Two arms and a crossbar prop up the back of a deck chair, and each arm takes 540 N end to end. At the top the arm turns about a 13.5 mm thick tongue on a 6 × 40 mm rivet, which must sit loosely and is rolled over a 12 × 1.6 mm washer on the inner side. The rivet's axis is 42 mm behind the axis of a 40 mm rail, against which the arm folds parallel. The crossbar's axis is 410 mm from the rivet's; its 19.9 mm tenon is glued in from the inner side, reaches 12 mm past the arm's axis, and is crossed by a 3.9 × 34 mm pin. A 24.9 × 15 mm plug with 1 mm chamfers is glued into the lower end. Rain can get in at the top and must not stand in the arm. One pattern should serve left and right, 4,000 a year in all.

Folded against the rail, the arm has 42 − 20 = 22 mm from its axis to the rail's face. A 36 mm bamboo pole leaves 4 mm, less at the cane's rings. The 22 mm bore keeps it light.

The top is slotted 14 mm wide and 45 mm deep, with a round root against splitting. The rivet hole is 6.2 mm, 15 mm from the end. The bore thins the cheeks to 7 mm there, and to 5.8 under the washer's 1.2 mm spot face, so the rivet bears at 540 / (6 × 12.8) = 7 MPa.

The crossbar's socket is blind and leaves 6 mm of wall in the middle, 3 mm at its edges. The lower end, 40 mm beyond it, is bored for a plug. The tenon is narrower than the bore, but the gap is only (22 − 19.9) / 2 = 1 mm, the pin stands in the middle of it, and squeezed-out glue can close the rest. With a drain at the plug alone, rain could stand above the tenon. So there are two 5 mm drains: one 10 mm above the crossbar's axis, and one just above the plug for water that seeps past the tenon. The upper one leaves 10 − 2.5 − 2 = 5.5 mm of wood to the pin hole; a few drops can stay in the corner below its edge, and dry out through it. The drains and the pin hole go right through, so the same arm turned over fits the other side. It is turned, then drilled and slotted on a router.

CAD program (OpenSCAD, mm):

```openscad
/* Prop arm. x runs down from the forked end, 15 mm above the rivet's axis; the inner side faces -y. */

$fn = 96;
EPS = 0.01;

BORE = 22; // rails and arms are hollow
NODE_RISE = 1.2;
NODE_CREST = 3; // half the crest
NODE_FLANK = 15; // half the swelling
SCAR_R = 3; // the ring on each node
SCAR_DEPTH = 0.6;
END_NODE = 10; // from an end that is cut near a node
KNOB_R = 6;
EDGE_R = 3;
PLUG_SEAT_D = 25;
PLUG_LENGTH = 15;
PLUG_SEAT_DEPTH = 14.4; // a plug is flush when its chamfer lands on the cone of its drilled seat
DRILL_POINT = 118;
SOCKET_D = 20;
SOCKET_FLOOR = 12; // the floor lies past the pole's axis, in the far wall
PIN_HOLE = 4;
ARM_D = 36;
ARM_LENGTH = 465;
ARM_PIVOT = 15;
PROP_BAR_AT = 425;
ARM_NODES = [150, ARM_LENGTH - END_NODE];
FORK_WIDTH = 14;
FORK_DEPTH = 45;
DRAIN_D = 5;
DRAINS_AT = [PROP_BAR_AT - 10, ARM_LENGTH - PLUG_LENGTH - 3]; // rain runs out above the bar's tenon, and what gets past it at the plug
PROP_PIN_HOLE = 6.2;
PROP_SEAT_D = 13;
PROP_SEAT_DEPTH = 1.2;

// The corners of a cane's outline at its nodes.
function swellings(d, nodes) =
    let (r = d / 2, crest = d / 2 + NODE_RISE)
    [for (x = nodes) each [
        [x - NODE_FLANK, r],
        [x - NODE_CREST, crest],
        [x + NODE_CREST, crest],
        [x + NODE_FLANK, r]
    ]];

// The centres of the arcs that ring the nodes.
function scars(d, nodes) =
    [for (x = nodes) [x, d / 2 + NODE_RISE + SCAR_R - SCAR_DEPTH]];

// A quarter circle, clockwise from the angle given.
function quarter(centre, r, start, steps = 24) =
    [for (i = [0:steps])
        let (a = start - 90 * i / steps)
        centre + r * [cos(a), sin(a)]];

// A pole's outline from end to end, with rounded ends. An end at a node keeps the node's thickness.
function pole_skin(length, d, nodes) =
    let (s = swellings(d, nodes))
    concat(
        quarter([EDGE_R, d / 2 - EDGE_R], EDGE_R, 180),
        [for (i = [0:len(s) - 3]) s[i]],
        quarter([length - KNOB_R, d / 2 + NODE_RISE - KNOB_R], KNOB_R, 90)
    );

// Turns a profile, drawn as [x, radius], about the x axis.
module revolve() {
    rotate([0, 90, 0])
        rotate_extrude()
            mirror([1, -1])
                children();
}

module cane() {
    polygon(concat(
        pole_skin(ARM_LENGTH, ARM_D, ARM_NODES),
        [[ARM_LENGTH, BORE / 2], [0, BORE / 2]]
    ));
}

module rings() {
    for (p = scars(ARM_D, ARM_NODES))
        translate(p)
            circle(r = SCAR_R);
}

module seat() {
    bit = PLUG_SEAT_D / 2;
    seat_floor = ARM_LENGTH - PLUG_SEAT_DEPTH;
    polygon([
        [ARM_LENGTH + EPS, 0],
        [ARM_LENGTH + EPS, bit],
        [seat_floor, bit],
        [seat_floor - bit / tan(DRILL_POINT / 2), 0]
    ]);
}

module fork() {
    linear_extrude(2 * ARM_D, center = true)
        hull()
            for (side = [-1, 1])
                translate([side * (FORK_DEPTH - FORK_WIDTH / 2), 0])
                    circle(d = FORK_WIDTH);
}

// A hole from the inner side towards +y.
module inward(x, d, depth) {
    translate([x, -ARM_D / 2 - EPS, 0])
        rotate([-90, 0, 0])
            cylinder(d = d, h = depth + EPS);
}

// A hole along z through both walls.
module across(x, d) {
    translate([x, 0, 0])
        cylinder(d = d, h = 2 * ARM_D, center = true);
}

difference() {
    revolve()
        difference() {
            cane();
            rings();
            seat();
        }

    inward(PROP_BAR_AT, SOCKET_D, ARM_D / 2 + SOCKET_FLOOR);
    across(PROP_BAR_AT, PIN_HOLE);

    inward(ARM_PIVOT, PROP_PIN_HOLE, ARM_D + EPS);
    inward(ARM_PIVOT, PROP_SEAT_D, PROP_SEAT_DEPTH);

    for (x = DRAINS_AT)
        across(x, DRAIN_D);

    fork();
}
```
